A speedometer pointer is longer on one side of its axle than on the other, and gravity turns it when the dial leans. A weight on the cup that shares its axle has to cancel this.

1. The pointer's unbalance is about 1.2 g mm. Cancel it to within 0.2 g mm.
2. The cup's floor is aluminium, 0.4 mm thick, with a 2.3 mm hole whose centre is 7.0 mm from the axle, opposite the long end.
3. A hairspring passes 1.95 mm above the floor's upper face. A magnet turns 1.8 mm below its lower face.
4. The magnet must not attract the weight.
5. It must stay tight for life under engine vibration and 10 g knocks.
6. The hairspring's rate is 0.086 N mm per radian, and 18 degrees of pointer travel is 10 mph.

Yearly need: 20,000.

Left alone, 1.2 g mm pulls with up to 0.012 N mm. Against 0.086 N mm per radian that is 7.8 degrees, or about 4 mph, so the weight is needed.

Brass is heavy for its size and the magnet ignores it. Cartridge brass also takes cold heading and riveting, which suits a tiny piece at this volume.

Most of the weight is in a head 4.4 mm across and 1.15 mm high, which clears the hairspring by 0.8 mm. The 2.2 mm shank passes the hole, and its tail is set to a foot 3.0 mm across and 0.4 mm high. That leaves 1.4 mm to the magnet.

The volume is 21.8 mm³, so it weighs 0.186 g and gives 1.30 g mm at 7 mm radius. The aluminium lost from the hole takes off 0.03 g mm. What remains is within 0.1 g mm of the pointer's unbalance.

The part in CadQuery (millimetres):

```python
"""Balance rivet."""

import cadquery as cq

CUP_T = 0.4
BALANCE_D = 2.2
BALANCE_HEAD = (4.4, 1.15)

r, tail, h = BALANCE_D / 2, 1.5, 0.4

result = (
    cq.Workplane("XY")
    .circle(BALANCE_HEAD[0] / 2)
    .extrude(BALANCE_HEAD[1])
    .faces("<Z")
    .workplane(origin=(0, 0, 0))
    .circle(r)
    .extrude(CUP_T)
    .faces("<Z")
    .workplane(origin=(0, 0, 0))
    .circle(tail)
    .extrude(h)
)
```
